Four of these join the lower and upper rings of a round steel collar that carries a lamp tower. We build 20 collars a year, so 80 pieces.

The rings are mild steel, 3 mm thick below and 5 mm above, and stand 100 mm apart. Every quarter turn each ring has a slot, 8.2 degrees wide, that begins at a radius of 152.8 mm. In the lower ring it ends at 155.2 mm; in the upper one it is open to the rim at 160 mm. One piece belongs at each.

Midway between the slots, motion sensors look outward from inside. Each needs an opening at least 80 mm wide over the full height.

A sideways pull on the tower loads one piece with 340 N, up or down. The collar must stand up to daily wiping and come together square without a costly jig.

The lower ring's slots are 2.4 mm wide, so 2 mm sheet fits with 0.2 mm on each face. Strength would allow less: 340 N over 2 x 150 mm of section is about 1 MPa.

Each piece is cut flat by laser from S235 and rolled to an outer radius of 155 mm, then welded to both rings. The welded collar is painted, because bare S235 would rust under daily wiping. Rolling a short strip needs no tool of its own, which a pressed or cast collar would.

It covers 56 degrees. That leaves 34 degrees between neighbours, an opening of 2 × 153 × sin 17° = 89 mm for the sensor, between the inner corners, where it is narrowest.

A tab in the middle of each long edge, 8 degrees wide and 2.5 mm high, enters the slots. The tabs set position and angle, and the straight edges beside them set the 100 mm between the rings. Neither tab comes through its ring. Top and bottom are alike, so it can't be fitted upside down.

CAD program (CadQuery, mm):

```python
"""Collar web."""

import math
import cadquery as cq

COLLAR_D, WEB_T, WEB_H, WEB_ANGLE = 310, 2, 100, 56
TAB_ANGLE = 8
TAB_H = 2.5


def polar(radius, angle):
    return radius * math.cos(math.radians(angle)), radius * math.sin(math.radians(angle))


def arc_band(plane, inner, outer, sweep):
    """A piece of a ring, symmetric about the x axis."""
    return (
        plane.moveTo(*polar(inner, -sweep / 2))
        .lineTo(*polar(outer, -sweep / 2))
        .threePointArc((outer, 0), polar(outer, sweep / 2))
        .lineTo(*polar(inner, sweep / 2))
        .threePointArc((inner, 0), polar(inner, -sweep / 2))
        .close()
    )


web = arc_band(cq.Workplane("XY"), COLLAR_D / 2 - WEB_T, COLLAR_D / 2, WEB_ANGLE).extrude(WEB_H)
tabs = arc_band(
    cq.Workplane("XY").workplane(offset=-TAB_H), COLLAR_D / 2 - WEB_T, COLLAR_D / 2, TAB_ANGLE
).extrude(WEB_H + 2 * TAB_H)

result = web.union(tabs)
```
